Each drive wheel of a robotic mower is a glass-filled nylon disc, moulded round an insert that joins it to the shaft. Datum is the place where the shaft's 14.9 mm diameter ends and a cone of 30 degrees to the axis leads down to 13 mm. A hexagon of 12 mm across flats, its corners turned to 13 mm, follows and ends 28 mm from the datum. An M8 bolt in the shaft's end clamps the insert through a washer 21 mm across. The drive reverses and peaks at 12 N m; a jolt puts 260 N on the wheel. Dealers take the wheel off for new tyres, and water reaches the joint. With two in each mower, 4,000 are needed a year.

At 12 N m each corner of the hexagon presses on its flat with about 800 N, at a lever of only 2.5 mm, again and again in both senses. Nylon would creep there, so the hexagon is in metal. Stainless 303 doesn't rust onto the shaft and turns well; the hexagon is broached through, at 12.05 mm across flats.

The inner end has a 30 degree cone that seats on the shaft's own and centres the wheel, which the hexagon's play can't do. The length is 30 mm, 2 mm more than the shaft reaches, so the washer clamps the hub and not the shaft's end.

The outside is 24 mm, with two grooves 4.15 mm wide and 1.5 mm deep. Nylon fills them and can't slide off along the axis. They leave about 3.5 mm of steel over the hexagon's corners.

Torque passes to the nylon by a straight knurl of 1 mm pitch over the 7.85 mm between the grooves: 75 notches of 90 degrees, 0.4 mm deep, which the nylon fills. A plain outside would leave the torque to shrink grip alone, where 12 N m over 28.5 mm of length is about 0.5 MPa of shear. Wet nylon can swell by as much as it shrank in the mould, which leaves no grip, and the wheel would then slip on the insert. With no grip at all, 12 N m is about 2.2 MPa of shear in the nylon at the notches' mouths. This is still the weak point, to be tested hot and after ageing.

CAD program (FreeCAD, mm):

```python
"""Wheel hub. z runs outward along the shaft, and the brief's datum is at z = -3."""

import math
import FreeCAD as App
import Part
from FreeCAD import Vector

HEX_AF, HUB_D, HUB_Z = 12, 24, (-3, 27)
HUB = [(23, HUB_Z[0]), (HUB_D, HUB_Z[0] + 0.5), (HUB_D, HUB_Z[1] - 0.5), (23, HUB_Z[1])]
HUB_GROOVES = [(21, 4, 8.15), (21, 16, 20.15)]
KNURL, KNURL_DEPTH = 75, 0.4  # straight, at a pitch of 1 mm, from groove to groove
SEAL_TRACK = 14.9
CONE_ANGLE = 30
CONE_L = round((SEAL_TRACK - 13) / 2 / math.tan(math.radians(CONE_ANGLE)), 2)


def rod(d, z0, z1):
    return Part.makeCylinder(d / 2, z1 - z0, Vector(0, 0, z0))


def peg(d, z0, z1, draft=1):
    """A boss or core pin of diameter d at z0, which narrows toward z1 by its draft."""
    tip = d / 2 - (z1 - z0) * math.tan(math.radians(draft))
    return Part.makeCone(d / 2, tip, z1 - z0, Vector(0, 0, z0))


def prism(points, height):
    return Part.Face(Part.makePolygon(points + points[:1])).extrude(Vector(0, 0, height))


def turned(outside):
    """The half section of a round piece, from (diameter, z) along its outside."""
    points = [(0, outside[0][1]), *outside, (0, outside[-1][1])]
    points = [Vector(d / 2, 0, z) for d, z in points]
    return Part.Face(Part.makePolygon(points + points[:1]))


def groove(d, z0, z1):
    return rod(d + 20, z0, z1).cut(rod(d, z0, z1))


def hexagon(flats, z0, z1):
    r = flats / math.sqrt(3)
    angles = [math.radians(60 * k) for k in range(6)]
    return prism([Vector(r * math.cos(a), r * math.sin(a), z0) for a in angles], z1 - z0)


def notch(d, depth, z0, z1):
    """One notch of a straight knurl, 90 degrees wide, in an outside of diameter d."""
    return prism([
        Vector(d / 2 - depth, 0, z0),
        Vector(d / 2 + 0.1, -depth - 0.1, z0),
        Vector(d / 2 + 0.1, depth + 0.1, z0),
    ], z1 - z0)


hub = turned(HUB).revolve(Vector(0, 0, 0), Vector(0, 0, 1), 360)
hub = hub.cut(hexagon(HEX_AF + 0.05, *HUB_Z))
hub = hub.cut(peg(SEAL_TRACK, HUB_Z[0], HUB_Z[0] + 2 * CONE_L, draft=CONE_ANGLE))
for g in HUB_GROOVES:
    hub = hub.cut(groove(*g))

# the notches run out into the grooves
knurl_notch = notch(HUB_D, KNURL_DEPTH, HUB_GROOVES[0][2] - 0.5, HUB_GROOVES[1][1] + 0.5)
hub = hub.cut([knurl_notch.rotated(Vector(0, 0, 0), Vector(0, 0, 1), 360 / KNURL * k) for k in range(KNURL)])

result = hub.removeSplitter()
Part.show(result)
```
